Once a breaker pole has opened, its contact arm hangs over bare steel and a live copper strap at 480 V. An insulating shroud must line both, so that no arc strikes back to them.

Take all sizes from the pole's centre line on the case's back (y to the line end, z forward).
- Strap: 10 wide, top face z 14; the shroud sits on it, held down by silicone adhesive.
- Laminated steel U-core: two legs, x ±5.5 to ±8.25, y 20 to 26, up to z 29; their outer front corners are rounded 1.
- Arm: 3 wide, underside at z 19 when shut; it swings out forward between the legs, where its front edge then reaches z 39.
- Case: room 17.2 wide at z 14, y 17.4 to 28.

The shroud goes on from the front, after strap and core are in the case. Arc gas passes close by. We need 12,000 a year.

The arm must see plastic wherever it faces the core's legs or the strap between them. One saddle does this: a floor over the strap, and a hood over each leg.

All walls are 1.2 thick. The floor's upper face lies at z 15.2, 3.8 below the shut arm. The channel is 7.8 wide at its floor, which leaves the 3 mm arm 2.4 on each side, and it is open at both ends for the arm to pass.

The hoods' pockets are open below, so the shroud drops over the legs. They are also open to the outside, which faces away from the arm; walls there would not fit in the 17.2 room beside a core 16.5 wide. The outer sides lean 3.5 degrees, so that the two mould halves close on each other at these openings without scraping, and no slides are needed. At the front this lean brings the hood's edge in to x 7.4. The leg's flat end, which stops at x 7.25, stays covered, but its rounded outer corner is bare. Past the hood's edge the arm, 1.5 to each side of the centre line, would see that corner only from z 47 up; it opens to z 39.

The hood's end walls lean in too, to x 7.6 at z 28, and bare a strip 0.7 wide on the leg's faces toward the line and load ends. In the middle pole, where the case is wider beside the arm, the open arm sees the outer 0.2 of the strip at the load end, aslant from 15 mm off or more. That misses the need: the end walls must keep their full width up to the front, with half a degree of draft, and only the side between them may lean.

At 12,000 a year I injection mould it in PBT-GF30 V0, a flame-retardant grade.

CAD program (CadQuery, mm):

```python
"""Motor shroud. Lines the legs of the U-core (the slot motor) and the strap between them, so that the open arm faces plastic there."""

from math import radians, tan
import cadquery as cq

DRAFT, CHAMFER, ROOT_FILLET = 0.5, 0.5, 0.7
SHUT_OFF = 3.5
STRAP_T = 2
STRAP_Z = 12
MOTOR_W = 16.5
MOTOR_SLOT = 11
MOTOR_Y = (20, 26)
MOTOR_Z = (6.7, 11.3, 29)
MOTOR_PLAY = 0.2
SHROUD_WALL = 1.2
THROUGH = 400


def shroud_block():
    """Its sides lean, for the mould to shut where the pockets are open."""
    sole, top, rim = STRAP_Z + STRAP_T, MOTOR_Z[2] + MOTOR_PLAY + SHROUD_WALL, 2 * MOTOR_PLAY + SHROUD_WALL
    half, lean = MOTOR_W / 2 + MOTOR_PLAY, (top - sole) * tan(radians(SHUT_OFF))
    sides = (
        cq.Workplane("XZ")
        .polyline([(-half, sole), (half, sole), (half - lean, top), (lean - half, top)])
        .close()
        .extrude(THROUGH, both=True)
    )
    return (
        cq.Workplane("XY", origin=(0, sum(MOTOR_Y) / 2, sole))
        .rect(2 * half, MOTOR_Y[1] - MOTOR_Y[0] + 2 * rim)
        .extrude(top - sole, taper=DRAFT)
        .intersect(sides)
    )


def shroud_channel():
    floor = STRAP_Z + STRAP_T + SHROUD_WALL
    half = MOTOR_SLOT / 2 - 2 * MOTOR_PLAY - SHROUD_WALL
    spread = MOTOR_Z[2] * tan(radians(DRAFT))
    return (
        cq.Workplane("XZ")
        .moveTo(-half, floor)
        .lineTo(half, floor)
        .lineTo(half + spread, floor + MOTOR_Z[2])
        .lineTo(-half - spread, floor + MOTOR_Z[2])
        .close()
        .extrude(THROUGH, both=True)
        .faces("<Z")
        .edges("|Y")
        .fillet(ROOT_FILLET)
    )


def shroud_pocket():
    sole, play = STRAP_Z + STRAP_T, 2 * MOTOR_PLAY
    inner, outer = MOTOR_SLOT / 2 - play, MOTOR_W
    profile = (
        cq.Sketch()
        .rect(outer - inner, MOTOR_Y[1] - MOTOR_Y[0] + 2 * play)
        .vertices()
        .fillet(CHAMFER)
    )
    return (
        cq.Workplane("XY", origin=((inner + outer) / 2, sum(MOTOR_Y) / 2, sole))
        .placeSketch(profile)
        .extrude(MOTOR_Z[2] + MOTOR_PLAY - sole, taper=DRAFT)
    )


pocket = shroud_pocket()
shroud = (
    shroud_block()
    .cut(shroud_channel())
    .cut(pocket)
    .cut(pocket.mirror("YZ"))
)

result = shroud
```
